This part carries a servo motor on its gearbox and holds the front bearing. Stations run from the gearbox face, positive into the gearbox.

- Gearbox: 95 mm H7 bore, 16 mm deep, with oil inside; four M10 on a 200 mm circle, at 45 degrees to the flats. Outside the bore, nothing may stand above the face. M12 jacking screws push the motor off.
- Stator housing: front face at -20, with a 163 mm seat 9 mm deep. Four M8 threads at (80, -47.5) and its quarter turns; the screws come from the gearbox side, with 1.6 mm washers.
- Bearing: 80 mm across, from -24 to -6, clamped from behind by a flat ring with six M4 screws at radius 44.
- Shaft seal: 62 x 7 mm, from 4 to 11.
- Shaft: 40 mm in the bearing, 38 mm in the seal. A shim and a circlip, up to 50 mm across, turn with it from -6 to -3.75; they go on from the gearbox side, before the seal.
- Live winding ends: radius 52 to 67, up to -21; keep 3.5 mm away.

Loads: 2,020 N across the bearing, 50 Nm about the axis. Sealed to IP54. 3,000 a year.

The flange is 20 mm thick and the bearing seat must be sound, so I choose A356, gravity die cast, with the seats turned afterwards.

The bearing seat is 17.85 mm deep for an 18 mm bearing. The ring stands 0.15 mm proud, so the clamping ring bears on it and not on the casting. A cast pocket in the back of the flange, with its floor at -10, clears the winding ends and saves metal. Eight ribs 3 mm high stiffen that floor.

The M8 heads and washers are 9.6 mm tall, so they sit in notches 11.5 mm deep, which leaves 8.5 mm of flange under them. Two flange holes are 11 mm. The other two are tapped M12 for jacking and still pass an M10 through their core.

One O-ring groove on the 95 mm pilot keeps the oil in. Another on the 163 mm spigot keeps water out.

The model, in build123d:

```python
"""Front shield."""

from math import cos, hypot, radians, sin, tan
from build123d import *

WIDTH = 175
HALF = WIDTH / 2
LEAD_IN = 0.5
CLEARANCE = {4: 4.5, 5: 5.5, 6: 6.6, 8: 9, 10: 11}  # ISO 273, medium
PITCH = {4: 0.7, 5: 0.8, 6: 1, 8: 1.25, 10: 1.5, 12: 1.75}  # ISO 261, coarse
TAP_DRILL = {4: 3.3, 5: 4.2, 6: 5, 8: 6.8, 10: 8.5, 12: 10.2}
FRONT_SEAM = -20
FLANGE_FLAT = 46
FLANGE_TIP = 79.5
FLANGE_TIP_R = 12
FLANGE_BLEND_R = 6
FLANGE_DRAFT = 1
BOLT_CIRCLE = 200
MOUNT_SCREW = 10
JACK_SCREW = 12  # two of the four holes are tapped for jacking tools
PILOT_D = 95
PILOT_PLAY = 0.01  # h6
PILOT_H = 15
RECESS_D = 82
RECESS_FLOOR = 11.5
PILOT_RING_AT = 8
PILOT_GROOVE_D = 90
PILOT_GROOVE_W = 4.15
TIE_SCREW = 8
TIE_AT = (80, -47.5)
NOTCH_W = 17
NOTCH_FLOOR = -11.5
FRONT_SPIGOT_D = 163
SPIGOT_L, SPIGOT_PLAY = 8, 0.02  # the mean of H7/j6, a transition fit that the screws draw home
FRONT_SPIGOT_BORE = 153
SPIGOT_GROOVE_DEPTH = 1.5
SPIGOT_GROOVE_W = 2.65
FRONT_BEARING = dict(bore=40, d=80, w=18, ball=12, balls=9)  # 6208
FRONT_BEARING_AT = -24
FRONT_BEARING_STOP = FRONT_BEARING_AT + FRONT_BEARING["w"]
FRONT_HUB_D, FRONT_HUB_END = 96, FRONT_BEARING_AT + 0.15  # the outer ring stands proud, so that the retainer clamps it
RETAINER_SCREW = 4
RETAINER_SCREW_R = 44
RETAINER_THREAD = 11
POCKET_FLOOR, POCKET_DRAFT = -10, 3
SHIELD_RIBS, SHIELD_RIB_W, SHIELD_RIB_H = 8, 6, 3
CLIP_ROOM_D, CLIP_ROOM_END = 70, 1
SEAL_D = 62
SEAL_AT = 4
SEAL_STOP_D = 55
EDGE_R = 2.5


def polar(r, angle):
    return r * cos(radians(angle)), r * sin(radians(angle))


def turned_by(point, angle):
    c, s = polar(1, angle)
    return point[0] * c - point[1] * s, point[0] * s + point[1] * c


def four(point):
    """A point and its copies on the other three sides."""
    return [turned_by(point, 90 * k) for k in range(4)]


def chamfered(contour):
    """Points (diameter, station) of a turned contour; a third number chamfers that corner."""
    points = []
    for k, (d, z, *size) in enumerate(contour):
        if not size:
            points.append((d, z))
            continue
        for d1, z1, *_ in (contour[k - 1], contour[(k + 1) % len(contour)]):
            share = size[0] / hypot((d1 - d) / 2, z1 - z)
            points.append((d + (d1 - d) * share, z + (z1 - z) * share))
    return points


def half_section(contour):
    with BuildSketch(Plane.XZ) as section:
        with BuildLine():
            Polyline([(d / 2, z) for d, z in chamfered(contour)], close=True)
        make_face()
    return section.sketch


def band(inner, outer, start, end):
    """Half section of a plain ring or groove."""
    return half_section([(inner, start), (outer, start), (outer, end), (inner, end)])


def drill_point(d):
    return d / 2 / tan(radians(59))


def tap_drill_depth(thread, depth):
    return depth + 4 * PITCH[thread]


def tapped_hole(thread, depth):
    """A blind tapped hole from z = 0 downward, with its core hole."""
    core, deep = TAP_DRILL[thread], tap_drill_depth(thread, depth)
    with BuildPart() as hole:
        revolve(half_section([(0, 0), (thread, 0), (thread, -depth), (core, -depth), (core, -deep), (0, -deep - drill_point(core))]), Axis.Z)
    return hole.part


def drafted(sketch, start, end, draft_angle):
    """A sketch drawn from one station to another, narrowing as it goes."""
    with BuildPart() as solid:
        for face in sketch.faces():
            face = face.moved(Pos(Z=start))
            extrude(face if face.normal_at().Z * (end - start) > 0 else -face, amount=abs(end - start), taper=draft_angle)
    return solid.part


def corners_at(sketch, points):
    return [v for v in sketch.vertices() if any(hypot(v.X - x, v.Y - y) < 0.01 for x, y in points)]


def edges_at(part, station):
    return part.edges().filter_by(lambda e: abs(e.bounding_box().min.Z - station) < 0.01 and abs(e.bounding_box().max.Z - station) < 0.01)


def flange_outline():
    tips, blends = four((FLANGE_TIP, FLANGE_TIP)), four((HALF, FLANGE_FLAT)) + four((FLANGE_FLAT, HALF))
    with BuildSketch() as outline:
        Polygon([p for k in range(4) for p in (blends[k], tips[k], blends[k + 4])], align=None)
        fillet(corners_at(outline, tips), FLANGE_TIP_R)
        fillet(corners_at(outline, blends), FLANGE_BLEND_R)
    return outline.sketch


FRONT_SPIGOT = (FRONT_SPIGOT_D, FRONT_SEAM, -1)


def spigot_contour(d, seam, way):
    """From the seam outward: the spigot with its lead-in."""
    return [(d - SPIGOT_PLAY, seam), (d - SPIGOT_PLAY, seam + way * SPIGOT_L, LEAD_IN)]


def spigot_ring_at(d, seam, way):
    return seam + way * SPIGOT_L / 2


def spigot_ring_bore(d):
    return round(d - 2 * SPIGOT_GROOVE_DEPTH)


def spigot_groove(d, seam, way):
    middle = spigot_ring_at(d, seam, way)
    return spigot_ring_bore(d), d + 1, middle - SPIGOT_GROOVE_W / 2, middle + SPIGOT_GROOVE_W / 2


def draft_over(depth, angle):
    """What a diameter changes by over a depth."""
    return 2 * abs(depth) * tan(radians(angle))


PILOT_CONTOUR = [(RECESS_D, PILOT_H), (PILOT_D - PILOT_PLAY, PILOT_H, 1), (PILOT_D - PILOT_PLAY, 0)]
PILOT_GROOVE = (PILOT_GROOVE_D, PILOT_D + 1, PILOT_RING_AT - PILOT_GROOVE_W / 2, PILOT_RING_AT + PILOT_GROOVE_W / 2)
SEAL_CONTOUR = [(RECESS_D + 2, PILOT_H), (RECESS_D, PILOT_H, LEAD_IN), (RECESS_D, RECESS_FLOOR), (SEAL_D, RECESS_FLOOR, LEAD_IN), (SEAL_D, SEAL_AT), (SEAL_STOP_D, SEAL_AT)]
FRONT_BORE_CONTOUR = [(FRONT_BEARING["d"] + 4, FRONT_HUB_END), (FRONT_BEARING["d"], FRONT_HUB_END, LEAD_IN), (FRONT_BEARING["d"], FRONT_BEARING_STOP), (CLIP_ROOM_D, FRONT_BEARING_STOP),
                      (CLIP_ROOM_D, CLIP_ROOM_END), (SEAL_STOP_D, CLIP_ROOM_END), (SEAL_STOP_D, SEAL_AT)]
RETAINER_SCREWS = [polar(RETAINER_SCREW_R, 60 * k) for k in range(6)]
MOUNT_HOLES = [polar(BOLT_CIRCLE / 2, angle) for angle in (45, 225)]
JACK_HOLES = [polar(BOLT_CIRCLE / 2, angle) for angle in (135, 315)]


def shield_pocket():
    """The cast room for the front coil ends, between hub and spigot, with ribs on its floor."""
    mouth = FRONT_SEAM - SPIGOT_L - 3
    hub = lambda z: FRONT_HUB_D + draft_over(z - mouth, POCKET_DRAFT) - draft_over(FRONT_HUB_END - mouth, POCKET_DRAFT)
    rim = lambda z: FRONT_SPIGOT_BORE + draft_over(z - POCKET_FLOOR, POCKET_DRAFT)
    with BuildSketch() as rib:
        Rectangle(HALF, SHIELD_RIB_W, align=(Align.MIN, Align.CENTER))
    with BuildPart() as pocket:
        revolve(half_section([(hub(mouth), mouth), (hub(POCKET_FLOOR), POCKET_FLOOR), (FRONT_SPIGOT_BORE, POCKET_FLOOR), (rim(mouth), mouth)]), Axis.Z)
        with PolarLocations(0, SHIELD_RIBS):
            add(drafted(rib, POCKET_FLOOR, POCKET_FLOOR - SHIELD_RIB_H, 2 * POCKET_DRAFT), mode=Mode.SUBTRACT)
        fillet(edges_at(pocket, POCKET_FLOOR), EDGE_R)
    return pocket.part


with BuildPart() as shield:
    add(drafted(flange_outline(), FRONT_SEAM, 0, FLANGE_DRAFT))
    revolve(half_section([(0, PILOT_H), *PILOT_CONTOUR[1:], (0, 0)]), Axis.Z)
    revolve(half_section([(0, FRONT_SEAM), *spigot_contour(*FRONT_SPIGOT), (FRONT_SPIGOT_BORE, FRONT_SEAM - SPIGOT_L), (FRONT_HUB_D + 10, FRONT_HUB_END), (0, FRONT_HUB_END)]), Axis.Z)
    add(shield_pocket(), mode=Mode.SUBTRACT)
    revolve(half_section([(0, PILOT_H), *SEAL_CONTOUR, (0, SEAL_AT)]), Axis.Z, mode=Mode.SUBTRACT)
    revolve(half_section([(0, FRONT_HUB_END - 1), (FRONT_BEARING["d"] + 4, FRONT_HUB_END - 1), *FRONT_BORE_CONTOUR, (0, SEAL_AT)]), Axis.Z, mode=Mode.SUBTRACT)
    for groove in (PILOT_GROOVE, spigot_groove(*FRONT_SPIGOT)):
        revolve(band(*groove), Axis.Z, mode=Mode.SUBTRACT)
    with BuildSketch():
        with PolarLocations(0, 4), Locations((TIE_AT[0] + NOTCH_W / 2, TIE_AT[1])):
            SlotCenterToCenter(NOTCH_W, NOTCH_W)
    extrude(amount=NOTCH_FLOOR, mode=Mode.SUBTRACT)
    with Locations(four(TIE_AT)):
        Hole(CLEARANCE[TIE_SCREW] / 2)
    with Locations(MOUNT_HOLES):
        CounterSinkHole(CLEARANCE[MOUNT_SCREW] / 2, JACK_SCREW / 2, counter_sink_angle=90)
    with Locations(JACK_HOLES):
        Hole(JACK_SCREW / 2)
    with Locations([(x, y, FRONT_HUB_END) for x, y in RETAINER_SCREWS]):
        add(tapped_hole(RETAINER_SCREW, RETAINER_THREAD), rotation=(180, 0, 0), mode=Mode.SUBTRACT)

result = shield.part
```
